Below the middle of a robot's vacuum frame, one part has to carry the vacuum ejector and, under it, a distance sensor that looks forward at the glass past two suction cups, whose rims begin 75 mm to either side of the middle. It is fixed to the back of an 8 mm plate with two M6 threads, 110 mm apart and 17 mm above the plate's lower edge; the ejector is 124 x 56 x 46 mm with M4 threads at 104 x 36 mm and five 12 mm ports on its back, has to hang in front of that plane and clear of a rail that ends level with the plate's edge, and the sensor is 84 x 44 mm on top with M4 threads 60 mm apart. Together they weigh about 0.75 kg; the place is wet and gritty, and 200 are needed a year.

The ejector needs an upright wall and the sensor a level shelf under it, so I bend one L from 4 mm aluminium sheet, 150 mm wide. 5052-H32 takes the bend, here with a 6 mm inner radius, and anodising protects it.

The wall is 128 mm high. Its top overlaps the plate by 34 mm, with the two M6 screws in the middle of the overlap. The ejector's upper edge then hangs 28 mm below the rail, and its lower edge stays 6 mm above the shelf, so it does not ride on the bend.

Five 14 mm holes let the ports through to the back, where tubes and plugs are easy to reach and away from the glass.

The shelf is 59 mm deep overall and covers the sensor's 44 mm. The sensor hangs beneath it on two M4 screws, in the middle, so the cups leave its view free.

CAD program (CadQuery, mm):

```python
"""Valve bracket. The origin lies on the plate's back face, in the middle of its width and 132 mm above its lower edge; y points up and z toward the glass."""

import cadquery as cq

CLEARANCE = {3: 3.4, 4: 4.5, 5: 5.5, 6: 6.6, 8: 9, 10: 11, 12: 13.5, 16: 17.5}


def grid(us, vs):
    return [(u, v) for u in us for v in vs]


VALVE_BRACKET = (150, 128, 59, 4)  # width, drop, foot, thickness
EJECTOR = (124, 56, 46)

VALVE_TOP, VALVE_SCREWS = -98, [(-55, -115), (55, -115)]
VALVE_FOOT = VALVE_TOP - VALVE_BRACKET[1]
EJECTOR_Y = VALVE_FOOT + VALVE_BRACKET[3] + 6 + EJECTOR[1] / 2
EJECTOR_SCREWS, EJECTOR_PORTS = grid((-52, 52), (-18, 18)), [(0, -8), (-28, 8), (28, 8), (0, 14), (28, -14)]  # air, two vacuum ports, and M12 sockets for the tool's cable and the sensor
SENSOR_SCREWS, SENSOR_Z = [(-30, 0), (30, 0)], 30
VALVE_BEND_R = 6

width, _, foot, t = VALVE_BRACKET

bracket = (
    cq.Workplane("YZ")
    .moveTo(VALVE_TOP, -t)
    .lineTo(VALVE_FOOT + t + VALVE_BEND_R, -t)
    .tangentArcPoint((VALVE_FOOT, VALVE_BEND_R), relative=False)
    .lineTo(VALVE_FOOT, foot - t)
    .lineTo(VALVE_FOOT + t, foot - t)
    .lineTo(VALVE_FOOT + t, VALVE_BEND_R)
    .tangentArcPoint((VALVE_FOOT + t + VALVE_BEND_R, 0), relative=False)
    .lineTo(VALVE_TOP, 0)
    .close()
    .extrude(width / 2, both=True)
)

# Holes through the plate
bracket = (
    bracket.copyWorkplane(cq.Workplane("XY"))
    .pushPoints(VALVE_SCREWS)
    .hole(CLEARANCE[6], t)
    .copyWorkplane(cq.Workplane("XY", origin=(0, EJECTOR_Y, 0)))
    .pushPoints(EJECTOR_SCREWS)
    .hole(CLEARANCE[4], t)
    .copyWorkplane(cq.Workplane("XY", origin=(0, EJECTOR_Y, 0)))
    .pushPoints(EJECTOR_PORTS)
    .hole(14, t)
)

# Sensor screws through the foot
bracket = (
    bracket.copyWorkplane(cq.Workplane("XZ", origin=(0, VALVE_FOOT, SENSOR_Z)))
    .pushPoints(SENSOR_SCREWS)
    .hole(CLEARANCE[4], t)
)

result = bracket
```
